We need the fixed core of a small drone motor: it carries stator and bearings and bolts to a plastic seat.

Heights are from the mounting face. The seat's floor is 1.2 mm thick and has three M1.6 × 3 screws coming up through it on an 11 mm circle. A pilot hole, 7.0 across at the face, narrows by 15 degrees a side and is 0.5 deep. Two ball bearings, 2 × 5 × 2.5, have their outer faces at -0.4 and 9.0; the rotor turns just above. The stator has a 6.6 bore and sits from 5.5 to 8.3. It runs 0.23 from the magnets, so it must be true to the bearings.

Three soldered splices, each 1.35 square and 2.6 long, need a bed that slopes down toward a cable hole. The hole lies 8 degrees clockwise from the direction midway between two screws.

Loads: 1.3 N of lift, 15 mN m, and 6.5 W of winding heat in bursts. Quantity: 500,000 a year.

Lugs, tube and a sloping tray in one small piece, half a million times a year, point to die casting. Aluminium A380 also leads the windings' heat away.

Casting alone can't hold a 0.23 mm air gap. The stator's seat, 6.52 mm across, and both bearing seats, 4.99 mm, are therefore turned in one chucking, so they share an axis. The tube's wall between them is 0.77 mm. Turning the stator's seat leaves a 0.4 mm shoulder at 5.5 for the stack to stand on. A 4.2 mm step between the bearings stops both outer rings.

The three lugs are 2.4 mm high. A 3 mm screw through a 1.2 mm floor engages 1.8 mm, about five pitches, and doesn't bottom. A 0.4 mm spigot with a 15 degree taper centres the base in its pilot.

The tray slopes 25 degrees toward the cable hole. At 3.4 mm wide, it supports the outer splices past their middles. The cast sides of lugs and tray have 2 degrees of draft, the tube 1.5.

The model, in OpenSCAD:

```openscad
// Motor base.

$fn = 96;

LEAD_IN = 0.3;
SMALL_LEAD_IN = 0.2;
SEAT_DEEP = 4;
BELL_H = 6.5;
BELL_GAP = 0.6;
BELL_T = 0.8;
SHAFT_HUB_H = 0.6;
THREAD_D = 1.6;
STATOR_BORE = 6.6;
STATOR_Z = 5.5;
COLLAR_H = 0.7;
// MR52ZZ
BEARING_D = 5;
BEARING_W = 2.5;
BEARING_STEP_D = 4.2;
BEARING_PRESS = 0.01;
TUBE_D = 7.4;
SPIGOT_D = 6.8;
SPIGOT_H = 0.4;
GLUE_PLAY = 0.08;
SPIGOT_TAPER = 15;
LUGS = 3;
LUG_CIRCLE = 11;
LUG_R = 1.75;
LUG_H = 2.4;
LUG_FILLET = 0.8;
// the lead tray points at the cable way
TRAY_L = 6.9;
TRAY_W = 3.4;
TRAY_T = 1;
TRAY_SLOPE = 25;
TRAY_TURN = -8;
TRAY_CORNER = 0.6;
CAST_DRAFT = 2;
BELL_Z = SEAT_DEEP + BELL_GAP;
TUBE_H = BELL_Z + BELL_H - BELL_T - SHAFT_HUB_H - COLLAR_H;
eps = 0.01;

module at_lugs() {
    for (k = [0 : LUGS - 1])
        rotate([0, 0, (k + 0.5) * 360 / LUGS]) children();
}

// A round post as high as the lugs, with the casting draft.
module drafted_post(r) {
    cylinder(h = LUG_H, r1 = r, r2 = r - LUG_H * tan(CAST_DRAFT));
}

// The fillet between the disc and one side of a lug; its radius grows with the draft.
module lug_fillet(disc_r) {
    y = LUG_R + LUG_FILLET;
    x = sqrt(pow(disc_r + LUG_FILLET, 2) - y * y);
    difference() {
        linear_extrude(LUG_H) polygon([[0, 0], [x, 0], [x, y]]);
        translate([x, y, -eps])
            cylinder(h = LUG_H + 2 * eps,
                     r1 = LUG_FILLET - eps * tan(CAST_DRAFT),
                     r2 = LUG_FILLET + (LUG_H + eps) * tan(CAST_DRAFT));
    }
}

module star() {
    disc_r = TUBE_D / 2 + 0.4;
    drafted_post(disc_r);
    at_lugs() {
        hull() {
            drafted_post(LUG_R);
            translate([LUG_CIRCLE / 2, 0, 0]) drafted_post(LUG_R);
        }
        lug_fillet(disc_r);
        mirror([0, 1, 0]) lug_fillet(disc_r);
    }
}

module tray() {
    rotate([0, 0, TRAY_TURN])
        difference() {
            hull()
                for (x = [TRAY_CORNER, TRAY_L - TRAY_CORNER], side = [-1, 1])
                    translate([x, side * (TRAY_W / 2 - TRAY_CORNER), 0])
                        drafted_post(TRAY_CORNER);
            translate([TRAY_L, 0, TRAY_T])
                rotate([0, TRAY_SLOPE, 0])
                    translate([-TRAY_L, -TRAY_W, 0])
                        cube([2 * TRAY_L, 2 * TRAY_W, TRAY_L]);
        }
}

module tube() {
    r = TUBE_D / 2 + 0.1;
    rotate_extrude()
        polygon([
            [0, -SPIGOT_H],
            [SPIGOT_D / 2 - SPIGOT_H * tan(SPIGOT_TAPER), -SPIGOT_H],
            [SPIGOT_D / 2, 0],
            [r, 0],
            [r - TUBE_H * tan(1.5), TUBE_H],
            [0, TUBE_H]
        ]);
}

// The base's lugs, lead tray and tube as cast.
module base_blank() {
    star();
    tray();
    tube();
}

module stator_seat() {
    r = (STATOR_BORE - GLUE_PLAY) / 2;
    rotate_extrude()
        polygon([
            [r, STATOR_Z],
            [TUBE_D, STATOR_Z],
            [TUBE_D, TUBE_H + eps],
            [r - SMALL_LEAD_IN, TUBE_H + eps],
            [r - SMALL_LEAD_IN, TUBE_H],
            [r, TUBE_H - LEAD_IN]
        ]);
}

// two bearing seats and the step between them
module bearing_seats() {
    r = (BEARING_D - BEARING_PRESS) / 2;
    step = BEARING_STEP_D / 2;
    low = BEARING_W - SPIGOT_H;
    high = TUBE_H - BEARING_W;
    rotate_extrude()
        polygon([
            [0, -SPIGOT_H - eps],
            [r + SMALL_LEAD_IN, -SPIGOT_H - eps],
            [r + SMALL_LEAD_IN, -SPIGOT_H],
            [r, SMALL_LEAD_IN - SPIGOT_H],
            [r, low],
            [step, low],
            [step, high],
            [r, high],
            [r, TUBE_H - SMALL_LEAD_IN],
            [r + SMALL_LEAD_IN, TUBE_H],
            [r + SMALL_LEAD_IN, TUBE_H + eps],
            [0, TUBE_H + eps]
        ]);
}

module base() {
    difference() {
        base_blank();
        stator_seat();
        bearing_seats();
        at_lugs()
            translate([LUG_CIRCLE / 2, 0, -eps])
                cylinder(h = LUG_H + 2 * eps, d = THREAD_D);
    }
}

base();
```
